We need 400,000 of these a year, eight per air cylinder. Each one tightens a tie rod and also gives the user a thread to mount the cylinder by.

It drops into a blind seat in an aluminium cap: 10.3 mm bore, 21 mm deep from the cap's outer face, with a 6.3 mm hole in its floor. An M6 tie rod comes up through that hole and ends 7 mm above the floor. From outside comes the user's M6 screw, which needs at least 8 mm of thread. Nothing may stand out of the cap's face.

Assembly tightens it from outside to 6 N m, which pulls 5 kN into the floor. The user's screw, at 5 N m, later pulls 4.2 kN outward. Expect workshop air and some damp.

At 400,000 a year a plain round nut is worth forming cold, with little waste. C10C suits that, and nickel plating protects it from damp.

The nut is 10 mm across and 20 mm long, so it sits 1 mm below the cap's face. There is no room for a spanner in a 10.3 mm seat, so the drive is an internal hexagon, 6.1 mm across flats and 3.5 mm deep. An M6 screw passes through it to the thread behind. Of the 16.5 mm of thread, the tie rod takes 7 mm and leaves 9.5 mm for the user.

The inner end has only a 0.1 mm edge break and so keeps 44 mm² of bearing face: 5 kN gives 113 MPa on the aluminium. A small countersink there leads the tie rod in.

The part in CadQuery (millimetres):

```python
"""Sleeve nut; z = 0 is its outer end, with the socket, and +z points to the seat's floor."""

import cadquery as cq

TIE_M = 6
TIE_HOLE_D = 6.3
NUT_D = 10
NUT_BEVEL = 0.6
NUT_L, NUT_EDGE = 20, 0.1  # the inner end bears on the cap with all its face, 44 mm2
NUT_SOCKET_AF, NUT_SOCKET_L = 6.1, 3.5  # for a 6 mm ISO 2936 key; the mounting screw passes through it

socket = (
    cq.Workplane("XY")
    .transformed(rotate=(0, 0, 30))
    .polygon(6, NUT_SOCKET_AF, circumscribed=True)
    .extrude(NUT_SOCKET_L)
)

nut = (
    cq.Workplane("XY")
    .circle(NUT_D / 2)
    .extrude(NUT_L)
    .faces("<Z")
    .edges()
    .chamfer(NUT_BEVEL)
    .faces(">Z")
    .edges()
    .chamfer(NUT_EDGE)
    .faces(">Z")
    .workplane()
    .cskHole(TIE_M, TIE_HOLE_D, 90)
    .cut(socket)
)

result = nut
```
